This is the top end of a ball screw actuator: it joins the motor's housing to the eye that the actuator hangs from, and passes up to 2.7 kN, pull or push. With the eye's centre as zero and depths measured down the axis, the eye's M8 shank reaches to 33 mm and its 4 mm lock nut needs a face at 22. The housing ends at 34; it is 46 mm across with a 34 mm bore, and has four M3 threads on a 40 mm circle. An encoder, 16 × 27 × 4 mm with two M3 threads 20 mm apart, must hang with its back at 36, centred on the axis. Two leads come out here, 5 and 2.5 mm thick, with their plugs already fitted and too big for a snug hole. Dust should stay out. Four a year.

Everything lies about one axis, so this is a turned part in 7075, with its holes and slots milled afterwards.

A 14 mm boss rises to 22 for the lock nut and gives the M8 thread 11 mm of hold. At 2.7 kN the thread shears at about 2,700 / (π × 8 × 11 / 2) = 20 MPa. The flange is 46 mm across and 5 mm thick, to match the housing, and a 2 mm spigot centres it in the 34 mm bore. In pull the four M3 screws share the load, 675 N each, or 134 MPa. The spigot's end face lies at 36, so the encoder screws straight onto it.

The plugs won't go through a hole that fits the lead. Each hole therefore opens to the side by a slot, 5.2 and 3.2 mm wide, through which the lead is laid in. A slit grommet then fills the 7.5 or 5.5 mm hole. Both slots run out between the flange screws. The grommets alone would leave the slots themselves open: between grommet and housing wall, a gap of 3.8 × 3.2 mm at the encoder's lead and 1.3 × 5.2 mm at the motor's would let dust straight into the motor. So once leads and grommets are in and the cap is screwed down, both slots are filled with neutral-cure silicone, which doesn't attack the motor's copper. It reaches from the grommet to the rim and through flange and spigot, flush outside. To take the cap off again, the silicone is cut out, and renewed afterwards.

The model, in OpenSCAD:

```openscad
// Actuator cap.

$fn = 96;
eps = 0.01;

CLEAR_3 = 3.4;
ENCODER_HOLES = [[0, 10], [0, -10]];

MOTOR_BUSH = 7.5;
ENCODER_BUSH = 5.5;
EYE_REACH = 22;
CAP_TOP = -29;
CAN_TOP = -34;
CAN_D = 46;
CAN_BORE = 34;
CAN_HOLES = circle_of(40, 4, 45);
CAP_CABLES = [[12, 0], [-10.5, 0]];

function circle_of(diameter, count, start = 0) =
    [for (k = [0 : count - 1])
        let (angle = start + 360 * k / count)
        diameter / 2 * [cos(angle), sin(angle)]];

module bore(d, z0, z1, spots = [[0, 0]]) {
    for (p = spots)
        translate([p[0], p[1], z0 - eps])
            cylinder(d = d, h = z1 - z0 + 2 * eps);
}

// A solid of revolution from corners [diameter, z].
module turned(profile) {
    rotate_extrude()
        polygon([for (p = profile) [p[0] / 2, p[1]]]);
}

module cable_slot(d, spot) {
    bore(d, CAN_TOP - 2, CAP_TOP, [spot]);
    // the lead is laid in from the side, with its plug on; silicone then fills the slot
    width = d - 2 * 1.15;
    translate([spot[0] > 0 ? spot[0] : -CAN_D, spot[1] - width / 2, CAN_TOP - 2 - eps])
        cube([CAN_D - abs(spot[0]), width, CAP_TOP - CAN_TOP + 2 + 2 * eps]);
}

module actuator_cap() {
    difference() {
        turned([
            [8, -EYE_REACH],
            [13, -EYE_REACH],
            [14, -EYE_REACH - 0.5],
            [14, CAP_TOP],
            [CAN_D - 1, CAP_TOP],
            [CAN_D, CAP_TOP - 0.5],
            [CAN_D, CAN_TOP],
            [CAN_BORE - 0.03, CAN_TOP],
            [CAN_BORE - 0.03, CAN_TOP - 1.6],
            [CAN_BORE - 0.83, CAN_TOP - 2],
            [8, CAN_TOP - 2]
        ]);
        bore(CLEAR_3, CAN_TOP - 2, CAP_TOP, concat(CAN_HOLES, ENCODER_HOLES));
        cable_slot(MOTOR_BUSH, CAP_CABLES[0]);
        cable_slot(ENCODER_BUSH, CAP_CABLES[1]);
    }
}

actuator_cap();
```
